- Carries a 1:1 bevel gearbox on the side beam of a welded base. The gearbox passes a height drive on to two screw jacks.
- Datum: the beam's top face, 480 mm above the floor, and the beam's centreline. The beam is a 75 mm wide tube with a 2.5 mm wall.
- Gearbox foot: 90 mm across the beam, 138 mm along it and 10 mm thick, with clearance holes for four M8 on 70 x 116 mm. Its middle lies 7.5 mm outboard of the beam's centreline.
- A 50 mm wide cross tube is welded to the beam's inboard side, its top flush with the beam's. Its near side lies 60 mm along the beam from the gearbox's middle.
- The gearbox's shafts lie 45 mm above its foot and must line up with jack shafts 57 mm above the datum. Couplings take up small errors.
- Load: 2.9 kg and up to 13 N m.
- Needed: 120 a year.

The shaft heights settle the thickness: 57 - 45 = 12 mm. That also gives enough thread for M8, which the beam's 2.5 mm wall can't. An M8 x 20 screw through the 10 mm foot enters 10 mm and stops 2 mm short of the beam.

The part is a flat S235 plate, laser-cut and tapped, then welded to the beam. At 100 x 150 mm it is 10 to 12 mm larger than the gearbox foot and reaches past both edges of the beam, which leaves a ledge for the weld: 5 mm inboard and 20 mm outboard. The two outboard holes open only 1 mm outside the beam's side, so the weld on that ledge keeps to the middle 80 mm, clear of their threads. One inboard corner lies over the cross tube, whose weld is ground flush there first. The four M8 holes sit on 70 x 116 mm.

The torque is slight: 13 N m over 70 mm is 186 N on a pair of screws. I don't machine the top after welding, because the couplings accept the small tilt that remains. Corners are rounded to 6 mm.

CAD program (CadQuery, mm):

```python
"""Bevel seat.

X runs across the beam and Y along it. The origin lies on the beam's top face under the gearbox's middle, 7.5 mm outboard of the beam's centreline.
"""

import cadquery as cq

CAP_T = 12
BEVEL_SEAT = (100, 150)
BEVEL_HOLES = (70, 116)

seat = (
    cq.Workplane("XY")
    .rect(*BEVEL_SEAT)
    .extrude(CAP_T)
    .edges("|Z")
    .fillet(6)
)
holes = cq.Workplane("XY").rarray(*BEVEL_HOLES, 2, 2).circle(8 / 2).extrude(CAP_T)

result = seat.cut(holes)
```
